Eight posts hold the upper deck of a small aircraft 35 mm above its lower plate. An M3 screw enters each post from either end and reaches 6 mm into it. The deck carries a 3 kg load that presses down with 82 N at full thrust, and four of the posts take most of it. Two posts also carry a soft moulded holder, whose bores measure 7.5 mm at the ends and 7.2 mm halfway; it must not slip round or along them. Other parts stand 4.5 mm from a post's axis at the nearest. Assemblers need a grip on the post while they drive the screws. 16,000 a year are required.

The load is small: 82 N on four posts is about 20 N each, or 1 MPa in the thinnest wall. Weight and threads settle the shape. I turn it from 6061-T6 bar, which suits the number, and anodise it with the threads masked.

Both ends are 7.5 mm in diameter over 5.5 mm and are knurled. This gives fingers or pliers a hold and bites into the soft holder, whose bore is already tighter than 7.5 mm at that depth. Between them the post is turned down to 6 mm, which leaves 1.5 mm of wall round the thread.

Each thread is 8.5 mm deep for a screw that reaches 6 mm, and the drill goes to 11 mm so that the tap has room for chips. About 11.5 mm stays solid in the middle. The two ends are alike, so the post can't be fitted upside down.

The model, in CadQuery:

```python
"""Standoff."""

import cadquery as cq

STANDOFF_L = 35
STANDOFF_D, KNURL_D, KNURL_L, STANDOFF_THREAD, STANDOFF_DRILL = 6, 7.5, 5.5, 8.5, 11
EDGE = 0.3


def turned(profile):
    """A body of revolution about z from (radius, z) corners."""
    return cq.Workplane("XZ").polyline(profile).close().revolve(360, (0, 0), (0, 1))


def tapped_hole(thread, drill):
    """A blind M3 hole going up from z = 0, with its tap drill and the drill's point."""
    return turned([(0, 0), (1.5, 0), (1.5, thread), (1.25, thread), (1.25, drill), (0, drill + 0.75)])


waist, end, far = STANDOFF_D / 2, KNURL_D / 2, STANDOFF_L
half = [(0, 0), (end - EDGE, 0), (end, EDGE), (end, KNURL_L), (waist, KNURL_L)]
hole = tapped_hole(STANDOFF_THREAD, STANDOFF_DRILL)
standoff = (
    turned(half + [(r, far - z) for r, z in reversed(half)])
    .cut(hole)
    .cut(hole.mirror("XY").translate((0, 0, far)))
)

result = standoff
```
